At the lower terminal of each breaker pole, this part takes 10 A from a wire or comb busbar to the pole's coil. Measured forward from the rail's face and up from the case's underside, a steel clamping cage spans heights of 3.7 to 12.3 mm; it is 10.6 mm wide inside, and its rear wall's inner face is at 12.2 forward. A comb pin 1.5 mm thick enters from below along that wall and needs 1.8 mm. In front of the tongue a wire of 1 to 25 mm², up to 6.6 mm thick, also enters from below, and a pad that retracts to 22.8 forward presses it back. The screw, at 8 mm height, gives about 2,000 N. The coil's 1.4 mm lead is to be welded on at 27.2 forward and 22.6 up; in the neutral pole a flat strap 7 mm wide takes its place, from 22.5 up. The wire must not pull out. 800,000 a year, for indoor use.

The clamping place and the weld lie 12 mm apart in depth, so the tongue is a copper strip bent twice into a step. It is stamped, with inner bends of 1.5 mm radius on 1.2 mm strip, and silver plated.

The rear blade stands in the cage with its faces at 14.0 and 15.2 mm. That leaves the 1.8 mm for the comb pin behind and 7.6 mm for the wire in front. At 9.6 mm wide it has 0.5 mm at each side in the cage. It starts level with the cage's lower edge and bends only above its upper edge, so the screw presses on a flat face.

Three grooves, 7.6 mm long, 0.6 mm wide and 0.2 mm deep, lie across the front face, and the wire beds into them against being pulled out. Even there 10 mm² of copper remains, for 1 A/mm².

The step passes 2.3 mm above the cage. The front leg rises to 27 mm, which gives the neutral's strap 4.5 mm of overlap.

The model, in FreeCAD:

```python
"""Lower tongue."""

import FreeCAD as App
import Part
from FreeCAD import Vector

SCREW_Z = 8
CAGE_H = 8.6
GROOVE, GROOVE_Z = (7.6, 0.6, 0.2), [SCREW_Z + 2.5 * k for k in (-1, 0, 1)]  # coined in the tongues, to grip the wire
STRIP_T = 1.2
STRIP_R = 1.5
TONGUE_W = 9.6
BLADE_U, BLADE_Z, LEG_U = 14.6, (SCREW_Z - CAGE_H / 2, 15.2), 26.6
LOWER_TONGUE = [*[(BLADE_U, z) for z in BLADE_Z], (LEG_U, BLADE_Z[1]), (LEG_U, 27)]


def fillet_corners(shape, corners, radius):
    """Round the edges across the strip that run through these points of the middle plane."""
    edges = [e for e in shape.Edges if any(e.CenterOfMass.distanceToPoint(c) < 1e-3 for c in corners)]
    return shape.makeFillet(radius, edges)


# Centre line of the strip, with its origin where the line starts
start, bend_1, bend_2, end = [Vector(0, BLADE_U - u, z - BLADE_Z[0]) for u, z in LOWER_TONGUE]
side = Vector(0, STRIP_T / 2, 0)
corner = Vector(0, STRIP_T / 2, STRIP_T / 2)

outline = Part.makePolygon([
    start + side, bend_1 + corner, bend_2 + corner, end + side,
    end - side, bend_2 - corner, bend_1 - corner, start - side,
    start + side,
])
strip = Part.Face(outline).extrude(Vector(TONGUE_W, 0, 0))
strip = strip.translated(Vector(-TONGUE_W / 2, 0, 0))
strip = fillet_corners(strip, [bend_1 - corner, bend_2 + corner], STRIP_R)
strip = fillet_corners(strip, [bend_1 + corner, bend_2 - corner], STRIP_R + STRIP_T)

width, height, depth = GROOVE
grooves = [
    Part.makeBox(width, depth, height,
                 Vector(-width / 2, -STRIP_T / 2, z - BLADE_Z[0] - height / 2))
    for z in GROOVE_Z
]

result = strip.cut(grooves)
Part.show(result)
```
